The drive screw of a linear module is held lengthwise by one ball bearing in an aluminium end block. Something has to keep the bearing's outer race against its shoulder.

Depths are measured from the block's outer face, all on the screw's axis:
1. The bearing is 32 mm across and its outer face lies at 12.1 mm. Only the race, from 26.4 mm to the rim, may be touched; the seal inside it lies 0.4 mm deeper.
2. The block has an M35 x 1.5 thread from 4.5 to 12.5 mm, and a 33.5 mm bore from there to 15 mm.
3. A locknut, 22 mm across, turns with the screw between 5.1 and 9.1 mm.
4. A cover closes the bore at 4.5 mm.
5. The axial force is 900 N in service and 2.3 kN when the motor stalls, both ways.
6. It must come out with a hand tool when the bearing is changed.

The block already has a thread around the bearing, so a threaded ring can clamp the race without end play. I turn it from free-cutting steel: nose, thread and bore come from one chucking, so the nose runs square to the thread.

The ring is 7 mm long, which ends it 0.6 mm below the cover. Five millimetres carry the M35 x 1.5 thread. The last 2 mm are a nose of 31.5 mm, because the block's thread ends only 0.4 mm past the bearing's face, and the ring's own thread should stop short of that. It bears on about 225 mm² of race, so a stall presses with only 2.3 kN / 225 mm² = 10 MPa.

The 26 mm bore leaves 2 mm all round the turning locknut. Two slots, 4 mm wide and 1.5 mm deep, cross the outer face at right angles and give a spanner four places to grip.

The model, in OpenSCAD:

```openscad
// Retaining ring. Its nose, at z = RING_L, presses on the fixed bearing's outer race.

$fn = 96;

RING_THREAD = 35;
RING_BORE = 26;
RING_L = 7;
RING_NOSE_D = 31.5;
RING_NOSE_L = 2;
RING_SLOT_W = 4;
RING_SLOT_DEPTH = 1.5;
RING_EDGE = 0.7;
eps = 0.01;

module ring_body() {
    shoulder = RING_L - RING_NOSE_L;
    rotate_extrude()
        polygon([
            [RING_BORE / 2, 0],
            [RING_THREAD / 2 - RING_EDGE, 0],
            [RING_THREAD / 2, RING_EDGE],
            [RING_THREAD / 2, shoulder - RING_EDGE],
            [RING_THREAD / 2 - RING_EDGE, shoulder],
            [RING_NOSE_D / 2, shoulder],
            [RING_NOSE_D / 2, RING_L],
            [RING_BORE / 2, RING_L]
        ]);
}

difference() {
    ring_body();
    for (a = [0, 90])  // for the peg spanner
        rotate([0, 0, a])
            translate([-RING_THREAD / 2 - eps, -RING_SLOT_W / 2, -eps])
                cube([RING_THREAD + 2 * eps, RING_SLOT_W, RING_SLOT_DEPTH + eps]);
}
```
